When a robot's shoulder or elbow runs past its range, a lug on the moving link strikes a polyurethane sleeve, and this pin is the core of that sleeve. It stands in a 16 mm bore in a casting, 35 mm deep at the shoulder and 44 mm at the elbow, and the sleeve covers the 43 or 34 mm that stand out. It must carry the drive's full push, 7.9 kN centred 27.5 mm from the seat's mouth, without bending, yet give way before the casting sees 35 kN; a fitter then draws it out from the sleeve's end and fits another. Each arm takes three, so 1,200 a year.

The pin has to be strong up to one load and ductile above it. The drive's push bends it with 7.9 × 27.5 = 217 N m, which at 16 mm diameter is 540 MPa. Mild steel would bend at that. Quenched and tempered 42CrMo4, with a yield near 850 MPa, holds. It becomes fully plastic at 850 × 16³ / 6 = 580 N m, or 21 kN at that lever, safely below the casting's limit. I don't harden it further, because it must bend and not snap.

Both seats add up to the same length, 35 + 43 = 44 + 34 = 78 mm, so one pin serves all three places. It is turned from bar and pressed in, with 1.6 mm chamfers to start it in the seat. An M8 thread, 12 mm deep, in the outer end takes a puller. Its drilled hole ends 17 mm in, far from the section that bends.

CAD program (FreeCAD, mm):

```python
"""Long stop pin."""

import math

import FreeCAD as App
import Part
from FreeCAD import Vector

PITCH = {3: 0.5, 4: 0.7, 5: 0.8, 6: 1, 8: 1.25, 10: 1.5, 12: 1.75}

STOP_PIN = 16
PULLER = (8, 12)
SHOULDER_BUFFER = (48, 43, 35)  # od, length, sunk


def pin_size(buffer):
    od, length, sunk = buffer
    return STOP_PIN, sunk + length


def drilled_depth(d, depth):
    """How deep the full diameter of a blind hole's drill goes."""
    return depth + 3 * PITCH[d]


def drill_size(d):
    return round(d - PITCH[d] + 0.01, 1)


def turned(*points):
    """A half section (radius, z), revolved."""
    outline = [Vector(r, 0, z) for r, z in points]
    face = Part.Face(Part.makePolygon(outline + outline[:1]))
    return face.revolve(Vector(0, 0, 0), Vector(0, 0, 1), 360)


def tapped_hole(d, depth, z):
    """The cutter of a blind tapped hole that goes down from z."""
    r, core = d / 2, drill_size(d) / 2
    point = core / math.tan(math.radians(140) / 2)
    end = z - drilled_depth(d, depth)
    return turned(
        (0, z + 0.01),
        (r, z + 0.01),
        (r, z - depth),
        (core, z - depth),
        (core, end),
        (0, end - point),
    )


def plain_pin_section(d, length):
    r, c = d / 2, round(d / 10, 1)
    return [(0, 0), (r - c, 0), (r, c), (r, length - c), (r - c, length), (0, length)]


buffer = SHOULDER_BUFFER

d, long = pin_size(buffer)
pin = turned(*plain_pin_section(d, long))
pin = pin.cut(tapped_hole(*PULLER, long))

result = pin
Part.show(result)
```
